A reducer's first stage needs its fixed gear, and the outer housing has to be carried on around it. Zero is the joint face toward the output, positive toward the motor.

- Three 27-tooth planets, module 1, pressure angle 20°, 12 mm wide, lie from -1.9 to +10.1 mm. The sun has 18 teeth; the centre distance is 22.5 mm.
- In front, a plate with a Ø80 pilot, 5 mm deep.
- Behind, at +18 mm, a motor adapter with a Ø78 spigot, 4.5 mm long, 90 mm across flats with Ø100 corners.
- Four M5 screws on a 45 mm radius, 31° counterclockwise from the flats' middles as seen from the motor, run from the adapter through to the plate. A 4 mm dowel on the same radius, 60° from a flat's middle the same way round, stands out of both neighbours.
- 19 N·m of reaction torque, reversing. Grease inside, splashes outside.

Our shop can cut inner teeth only where the tool passes right through. Build 600 a year.

The gear set gives 18 + 2 × 27 = 72 inner teeth. A separate toothed ring in a housing would add a joint, so the housing piece itself carries the teeth.

It is turned from tempered 42CrMo4, and the teeth are broached afterwards. Each mesh carries only 19 / (3 × 0.036) = 176 N, so tempered flanks are enough and no hardening distorts the ring. The Ø70.4 bore has no shoulder, which gives the broach its way through. The teeth run from -4.5 to +13 mm, past the planets at both ends.

The front spigot is Ø79.97 and 4.5 mm long, and the teeth continue inside it. A wall of 2.7 mm remains there over their roots. At the rear a Ø78 recess, 5 mm deep, takes the adapter. Both are ground to line up the neighbours.

Four plain Ø5.5 holes let the long screws clamp the ring between plate and adapter. The dowel hole goes right through and serves both sides.

CAD program (build123d, mm):

```python
"""Small ring."""

from collections import namedtuple
from math import acos, cos, degrees, pi, radians, sin, tan
from build123d import *

Screw = namedtuple("Screw", "d pitch length head_d key clear_d sink_d sink")
Ring = namedtuple("Ring", "bore d width")
Stage = namedtuple("Stage", "module sun planet face cage washer_d carrier_d plate length window_w window_r throat_d")
lead_in = 0.5
pilot_play = 0.03  # H7/g6 between the planetary housings, with anaerobic sealant
drill_point = 140
adapter_screw = Screw(5, 0.8, 40, 8.5, 4, 5.5, 9.5, 33)
ring_dowel = Ring(0, 4, 28)
cube = 140
ring_t = 18
small_flats = 90
small_d = 100
ring_pilot_d = 80
ring_spigot = 4.5
adapter_pilot_d = 78
ring_recess = 5
adapter_screw_r = 45
adapter_screw_angle = 31
ring_dowel_angle = 60
ring_teeth = 72
ring_addendum = 0.8
pressure_angle = 20
thinning = 0.025  # of each gear's teeth, so 0.05 backlash in each mesh: 7.6 arcmin at the output
stages = [Stage(1, 18, 27, 12, Ring(10, 14, 10), 20, 68, 6.5, 23.5, 35, 4.5, 30),
          Stage(1.25, 18, 27, 16, Ring(12, 16, 13), 24, 86, 7.5, 29.5, 43, 5, 34.4),
          Stage(1.25, 24, 24, 25, Ring(15, 19, 24), 23, 86, 8, 39.5, 40, 5, 34.4)]
first, second, third = stages


def ring_bore(s):
    return s.module * (ring_teeth - 2 * ring_addendum)


def polar(r, angle):
    return r * cos(radians(angle)), r * sin(radians(angle))


def circle_of(r, count, start=0):
    return [polar(r, start + k * 360 / count) for k in range(count)]


adapter_places = circle_of(adapter_screw_r, 4, adapter_screw_angle)
ring_dowel_place = polar(adapter_screw_r, ring_dowel_angle)
ring_outside = [(ring_pilot_d - pilot_play, -ring_spigot, lead_in), (ring_pilot_d - pilot_play, 0, -lead_in), (small_d, 0), (small_d, ring_t)]
ring_inside = [(ring_bore(first), -ring_spigot, lead_in), (ring_bore(first), ring_t - ring_recess, lead_in), (adapter_pilot_d, ring_t - ring_recess, -lead_in), (adapter_pilot_d, ring_t, lead_in)]


def section(outside, inside=None):
    """Half the section of a turned piece."""
    inside = inside or [(0, outside[0][1]), (0, outside[-1][1])]
    if inside[0][0] == 0 and inside[0][1] > outside[0][1]:
        inside = [(0, outside[0][1])] + inside
    corners = outside + [p for p in inside[::-1] if p not in outside]
    with BuildSketch(Plane.XZ) as half:
        Polygon(*[(d / 2, z) for d, z, *_ in corners], align=None)
        for d, z, edge in (c for c in corners if len(c) == 3):
            corner = half.vertices().sort_by_distance((d / 2, z, 0))[0]
            chamfer(corner, edge) if edge > 0 else fillet(corner, -edge)
    return half.sketch


def point_depth(d):
    return d / 2 / tan(radians(drill_point / 2))


def drilled(*steps):
    """A hole that runs down from z = 0 through (diameter, depth) steps and ends in the drill's point."""
    wall, top = [], 0
    for d, depth in steps:
        wall += [(d / 2, -top), (d / 2, -depth)]
        top = depth
    with BuildPart() as hole:
        with BuildSketch(Plane.XZ):
            Polygon((0, 0), *wall, (0, -top - point_depth(d)), align=None)
        revolve(axis=Axis.Z)
    return hole.part


def cut(hole, plane, places):
    """Sinks the hole into the piece that is being built, at each place of the plane."""
    with Locations(plane), Locations(*places):
        add(hole, mode=Mode.SUBTRACT)


def involute(module, teeth, r, thinner):
    """Half the angle of a spur tooth at the radius r."""
    alpha = radians(pressure_angle)
    roll = acos(min(module * teeth / 2 * cos(alpha) / r, 1))
    return pi / 2 / teeth - thinner / module / teeth + tan(alpha) - alpha - tan(roll) + roll


def flank(module, teeth, r0, r1, thinner, count=5):
    radii = [r0 + (r1 - r0) * (k / (count - 1)) ** 1.5 for k in range(count)]
    return [(r, degrees(involute(module, teeth, r, thinner))) for r in radii]


def broach_side(module, teeth, minor, major, wider):
    """One flank of an inner tooth space, from just inside the bore to the root."""
    return flank(module, teeth, minor / 2 - 0.05, major / 2, -wider, 4)


def ring_side(s):
    return broach_side(s.module, ring_teeth, ring_bore(s), s.module * (ring_teeth + 2.5), thinning)


def inner_teeth(side, teeth):
    """The outline of the broach for inner teeth, with a space on +x."""
    step = 360 / teeth
    with BuildSketch() as outline:
        with BuildLine():
            for k in range(teeth):
                Spline(*[polar(r, k * step - a) for r, a in side])
                ThreePointArc(*[polar(side[-1][0], k * step + way * side[-1][1]) for way in (-1, 0, 1)])
                Spline(*[polar(r, k * step + a) for r, a in side[::-1]])
                Line(polar(side[0][0], k * step + side[0][1]), polar(side[0][0], (k + 1) * step - side[0][1]))
        make_face()
    return outline.sketch


def flats(across):
    Box(across, across, 4 * cube, mode=Mode.INTERSECT)


with BuildPart() as part:
    revolve(section(ring_outside, ring_inside), Axis.Z)
    flats(small_flats)
    cut(drilled((adapter_screw.clear_d, ring_t)), Plane.XY.offset(ring_t), adapter_places)
    cut(drilled((ring_dowel.d, ring_t)), Plane.XY.offset(ring_t), [ring_dowel_place])
    extrude(inner_teeth(ring_side(first), ring_teeth), ring_t, both=True, mode=Mode.SUBTRACT)

result = part.part
```
